A cart's emergency stop must be easy to hit, yet must not be the first thing to touch a wall when the cart backs up. This part sinks it into the cabinet's rear wall.

- Wall: 0.91 mm painted steel with a square opening, 68 x 68 mm, centred on the button.
- Button: for a 22 mm panel hole; the head is 30 mm across and stands 39 mm above its panel.
- Bumper: even when pushed in, it stands 15 mm beyond the wall's outer face.
- Fingers need at least 15 mm round the head.
- Load: a hard slap on the button.
- Above: a deck, 48 mm over the button's centre.
- It is seen from outside and should match the wall. 400 a year.

Depth comes first. The pocket's floor lies 26 mm behind the wall's outer face, so the 39 mm button stands 13 mm proud: easy to strike, and still 2 mm behind the pushed-in bumper.

It is a square box with an open front, folded from one laser-cut blank of DC01. At 400 a year a drawn cup would not repay its tool. The sheet is 0.91 mm, as the wall's, so the two can be tack-welded and then coated together.

The box is 72 mm outside, 2 mm more than the opening on every side. Its rim therefore lies hidden behind the wall and bears on it. A pull on the button presses the rim against the wall, while a slap goes through the tacks. The opening leaves 19 mm for fingers round the head.

The floor has one 22.3 mm hole for the button. Coated like the wall and left bare, it would lack the yellow background that ISO 13850 asks for behind a red emergency stop. So a yellow self-adhesive foil ring, 60 mm outside and 23 mm inside, is stuck round the hole after coating and before the button goes in. The floor is flat over 68 mm, so the ring lies flat, and it shows 15 mm wide all round the head.

The model, in OpenSCAD:

```openscad
// Stop pocket. The back of its floor is z = 0, and its open front faces +z, out of the cabinet.
// Its rim, at z = 26, is tack-welded behind the rear wall, whose outer face is z = 26.91.

$fn = 96;

T_SKIN = 0.91;
CORNER_GAP = 0.2;  // between two flanges of a welded corner
STOP_THREAD = 22;
POCKET_W = 72;
POCKET_DEEP = 26;
eps = 0.01;

function arc(c, r, from, to, steps = $fn / 4) =
    [for (i = [0 : steps]) let (a = from + (to - from) * i / steps) [c + r * cos(a), c + r * sin(a)]];

// A square bend and its flange. The sharp outer corner runs along x; +y runs inward over the base, +z along over the flange.
// The bend's two legs run on by t, into the base and into the flange.
module flange(length, height, t, ears = 0) {
    half = length / 2 + ears;
    rotate([90, 0, 90])
        linear_extrude(length, center = true)
            polygon(concat(
                [[0, 3 * t]],
                arc(2 * t, 2 * t, 180, 270),
                [[3 * t, 0], [3 * t, t]],
                arc(2 * t, t, 270, 180),
                [[t, 3 * t]]
            ));
    translate([-half, 0, 2 * t])
        cube([2 * half, t, height - 2 * t]);
}

// Four flanges round a floor. It stands on z = 0. The end flanges cover the side flanges' edges.
module pan(width, length, height, t) {
    translate([0, 0, t / 2])
        cube([width - 4 * t, length - 4 * t, t], center = true);
    for (a = [0, 180]) {
        rotate(a)
            translate([0, -length / 2, 0])
                flange(width - 4 * t, height, t, ears = 2 * t);
        rotate(a + 90)
            translate([0, -width / 2, 0])
                flange(length - 4 * t, height, t, ears = t - CORNER_GAP);
    }
}

difference() {
    pan(POCKET_W, POCKET_W, POCKET_DEEP, T_SKIN);
    // after coating, a yellow foil ring, 60 outside and 23 inside, is stuck round it in front
    translate([0, 0, -eps])
        cylinder(r = STOP_THREAD / 2 + 0.15, h = T_SKIN + 2 * eps);
}
```
